The tailgate of a leaf hopper is a welded steel frame with a sheet panel in it. This is the upright at one side. Heights start at the gate's lower edge.

Neighbours:
- An arm of 20 mm square tube passes over the top, its underside 330 mm up.
- A cross tube, 20 mm square, meets the inner face at the bottom, centred 10 mm up.
- A 45 degree brace of the same tube meets the front face, centred 120 mm up.
- The panel's flange lies against the inner face and is held by 4 mm blind rivets at 70 and 280 mm.
- Fixed parts stand 23 mm outside the inner face and 24 mm ahead of the gate's rear face.

A full load of leaves may lean on the gate: 245 N for each upright. The gate swings at every emptying, outdoors. 400 uprights a year.

The free space is 23 by 24 mm, so a 20 mm square tube fits with a few millimetres to spare, and it matches the tubes that meet it. I saw it square to 330 mm, so the arm can lie across its end and close it.

Below the brace the upright stands free for about 106 mm. Even with the whole 245 N at its tip, the bending is 26 N m. With a 1.5 mm wall and rounded corners that gives 26,000 / 583 = 45 MPa. S355 leaves ample margin for knocks.

Two 4.2 mm holes take the panel's rivets, at 70 and 280 mm. They go through the inner wall only: a blind rivet sets inside the tube, and the outer wall stays whole. Turned half round about its length, the same piece serves the other side.

The part in FreeCAD (millimetres):

```python
"""Gate post, laid along X: heights run from its lower end at X = 0, and its inner face looks to -Y."""

import FreeCAD as App
import Part
from FreeCAD import Vector

RIVET_HOLE = 4.2
SMALL = 20
WALL = 1.5
HOPPER_H = 350
GATE_RIVET_W = (70, 280)


def bar(size, x0, x1, r):
    """Square bar along X with corner radius r."""
    box = Part.makeBox(x1 - x0, size, size, Vector(x0, -size / 2, -size / 2))
    edges = [e for e in box.Edges if e.BoundBox.XLength > (x1 - x0) / 2]
    return box.makeFillet(r, edges)


def tube(size, x0, x1, wall=WALL):
    """Square tube along X."""
    return bar(size, x0, x1, 2 * wall).cut(bar(size - 2 * wall, x0, x1, wall))


def wall_holes(shape, xs, d, size):
    """Holes through the one wall of a tube that looks to -Y."""
    reach = 3
    drills = [
        Part.makeCylinder(d / 2, 2 * reach, Vector(x, -size / 2 - reach, 0), Vector(0, 1, 0))
        for x in xs
    ]
    return shape.cut(drills)


def make_gate_post():
    post = tube(SMALL, 0, HOPPER_H - SMALL)
    return wall_holes(post, GATE_RIVET_W, RIVET_HOLE, SMALL)


result = make_gate_post()
Part.show(result)
```
